This lid closes a toy-sized gearbox beside a robot's wheel, keeps carpet fibres out and carries the outer axle bearing. Left and right use the same lid: 4,000 a year. Datum: axle's centre line, z outward from the case's rim.

- Case rim: x -64 to 14, 28 wide, corners 3.4, wall 1.6. Four 2.2 tapping screws at (10.6, ±10.6) and (-60.6, ±10.6).
- Three fixed 2 mm gear pins at x -38.75, -25.75 and -12.75 end at z -4.1, -0.6 and 2.9, and may be 0.5 longer. The lid steadies their ends.
- Their gears end at z -7.45, -3.95 and -0.45, and need 0.15 end play there.
- Bearing: a bush 6 across, 3 bore, 4 long, inner face at z 1.0. It carries 48 N. The output gear's 7 mm hub turns just inside, up to z 0.85.
- Wheel: its hub begins at z 6.5, and its rim passes at z 2.8 outside radius 19; inside that there is room to z 8.5.
- Moulds must open straight.

At 4,000 a year, with bosses on both faces, the lid is moulded. ABS holds its size well enough to keep the gear pins in line. The plate is 1.6 thick, like the case's wall, and leaves 1.2 to the wheel's rim.

The three pins end at different heights, so each gets its own boss. These reach inward to 0.15 from their gears and have 2.02 pockets, 0.7 deeper than the pins' nominal ends. The pin that ends at z 2.9 passes the plate, so its pocket continues in a boss outside, within the wheel's hollow. The longest inner boss is cored from outside to keep its wall even. Coring that stopped at the plate's inner face would leave 3.4 of solid plastic over the pocket, which can sink or hold voids. So the 2 mm coring goes 3.8 deep from the plate's outer face, to z -2.2, which leaves 1.2 over the pocket.

The bush is pressed into a 5.95 bore in a 10 mm boss, which stops 0.5 short of the wheel's hub. A 7.6 recess in front of it clears the gear's hub.

Six short tongues locate the lid inside the case, and the screws pass 2.4 holes. Every boss and pocket lies along z, so the mould needs no slides.

The model, in FreeCAD:

```python
"""Gear cover. The axle lies along z; z = 0 here is 16.2 inside the case's rim, from which the brief measures."""

import math
import FreeCAD as App
import Part
from FreeCAD import Vector

SIDES = (1, -1)  # +y, -y
DRAFT = 1  # degrees, on mouldings
TAPPING_HOLE = 2.4
MODULE = 0.5
PINION_TEETH, CLUSTER_TEETH, OUTPUT_TEETH = 12, 40, 39
STAGE = MODULE * (PINION_TEETH + CLUSTER_TEETH) / 2
LAST_STAGE = MODULE * (PINION_TEETH + OUTPUT_TEETH) / 2
CLUSTER_L = 6.5
LEVEL = 3.5
OUTPUT_L = 4.3
GEAR_HUB_D = 7
BUSH_BORE, BUSH_D, BUSH_L, BUSH_BOSS = 3, 6, 4, 9.2  # sintered bush, ISO 2795
PIN_D, PIN_L, PIN_SEAT, PIN_SPARE, PIN_PLAY = 2, 14, 4, 0.7, 0.02  # ISO 2338; the cover's pockets take the longest pin
SHAFT_L = 34
SHAFT_FLAT_L = 12
RUNNING = 0.2
END_PLAY = 0.3
BUSH_PRESS = 0.05
CASE_FRONT = 14
CASE_REAR = -64
CASE_H = 28
CASE_W = 17.8
CASE_WALL = 1.6
CASE_R = 3.4
CASE_SPLIT = CASE_W - CASE_WALL
CASE_FLOOR = 1.2
CASE_SCREWS = [(x, s * (CASE_H / 2 - CASE_R)) for x in (CASE_FRONT - CASE_R, CASE_REAR + CASE_R) for s in SIDES]
CLUSTERS = [(-LAST_STAGE - (2 - k) * STAGE, CASE_WALL + 0.5 + k * LEVEL) for k in range(3)]  # x and z, from the motor on
OUTPUT_Z = CLUSTERS[2][1] + LEVEL
PIN_BOSS, PIN_CORING, PIN_ZS = 4.3, 2, [z - PIN_SEAT for _, z in CLUSTERS]
SHAFT_Z = 0.7
BUSH_ZS = (CASE_WALL, OUTPUT_Z + OUTPUT_L + END_PLAY)
WHEEL_HUB_Z = SHAFT_Z + SHAFT_L - SHAFT_FLAT_L


def bore(d, low, high, lead_low=0.0, at=(0, 0)):
    """The cutters for a hole along z with a lead-in chamfer."""
    base = Vector(*at, low)
    cutters = [Part.makeCylinder(d / 2, high - low, base)]
    if lead_low:
        cutters.append(Part.makeCone(d / 2 + lead_low, d / 2, lead_low, base))
    return cutters


def boss(d, root, tip, at=(0, 0)):
    """A round boss, d across at its root, that narrows toward its tip."""
    narrow = d / 2 - abs(tip - root) * math.tan(math.radians(DRAFT))
    return Part.makeCone(d / 2, narrow, abs(tip - root), Vector(*at, root), Vector(0, 0, tip - root))


def cored(d, floor, mouth, at=(0, 0), lead=0.0):
    """The cutters for a blind hole, d across at its floor, that opens by 0.6 degrees a side toward its mouth and the lead-in there."""
    deep = abs(mouth - floor)
    wide = d / 2 + deep * math.tan(math.radians(DRAFT / 2 + 0.1))
    base, inward = Vector(*at, mouth), Vector(0, 0, floor - mouth)
    cutters = [Part.makeCone(wide, d / 2, deep, base, inward)]
    if lead:
        cutters.append(Part.makeCone(wide + lead, wide - lead, 2 * lead, base, inward))
    return cutters


def case_plan(inset, z):
    """The gear case's outline at z, drawn in by inset."""
    front, rear, side = CASE_FRONT - CASE_R, CASE_REAR + CASE_R, CASE_H / 2 - CASE_R
    centres = [(front, side), (rear, side), (rear, -side), (front, -side)]
    arcs = [
        Part.makeCircle(CASE_R - inset, Vector(x, y, z), Vector(0, 0, 1), 90 * k, 90 * (k + 1))
        for k, (x, y) in enumerate(centres)
    ]
    edges = []
    for k, arc in enumerate(arcs):
        edges += [Part.makeLine(arcs[k - 1].Vertexes[-1].Point, arc.Vertexes[0].Point), arc]
    return Part.Wire(edges)


def tongue(x, y, length, width, deep=1.2, taper=5):
    """A tongue under the cover, length by width at its root, that narrows toward its tip."""
    sections = []
    for inset, z in ((deep * math.tan(math.radians(taper)), CASE_SPLIT - deep), (0, CASE_SPLIT)):
        a, b = length / 2 - inset, width / 2 - inset
        corners = [(-a, -b), (a, -b), (a, b), (-a, b), (-a, -b)]
        sections.append(Part.makePolygon([Vector(x + u, y + v, z) for u, v in corners]))
    return Part.makeLoft(sections, True, True)


seat = BUSH_ZS[1]
cover = Part.makeLoft(
    [case_plan(0, CASE_SPLIT), case_plan(CASE_WALL * math.tan(math.radians(DRAFT)), CASE_W)], True, True
)

# tongues pilot it in the case
tongues = [
    tongue(x, s * (CASE_H / 2 - CASE_WALL - 0.7), 14, 1.2)
    for x in (CLUSTERS[0][0], CLUSTERS[2][0] - 2)
    for s in SIDES
]
tongues += [tongue(x, 0, 1.2, 9) for x in (CASE_FRONT - CASE_WALL - 0.7, CASE_REAR + CASE_WALL + 0.7)]
cover = cover.multiFuse(tongues)

floors = [pin + PIN_L + PIN_SPARE for pin in PIN_ZS]
cover = cover.fuse(boss(PIN_BOSS + 0.7, CASE_W, floors[2] + CASE_FLOOR, (CLUSTERS[2][0], 0)))
for (x, z), floor in zip(CLUSTERS, floors):
    cover = cover.fuse(boss(PIN_BOSS, CASE_SPLIT, z + CLUSTER_L + END_PLAY, (x, 0)))
    cover = cover.cut(cored(PIN_D + PIN_PLAY, floor, z + CLUSTER_L + END_PLAY, (x, 0), lead=0.5))
cover = cover.cut(cored(PIN_CORING, floors[0] + CASE_FLOOR, CASE_W, (CLUSTERS[0][0], 0)))  # after the bosses, or the longest would fill it
cover = cover.fuse(boss(BUSH_BOSS + 0.8, CASE_W, WHEEL_HUB_Z - 0.5))
cover = cover.cut(bore(GEAR_HUB_D + 0.6, CASE_SPLIT, seat))
cover = cover.cut(bore(BUSH_D - BUSH_PRESS, seat, seat + BUSH_L, lead_low=0.4))
cover = cover.cut(bore(BUSH_BORE + 2 * RUNNING, seat, WHEEL_HUB_Z))
for at in CASE_SCREWS:
    cover = cover.cut(bore(TAPPING_HOLE, CASE_SPLIT, CASE_W, at=at))

result = cover.removeSplitter()
Part.show(result)
```
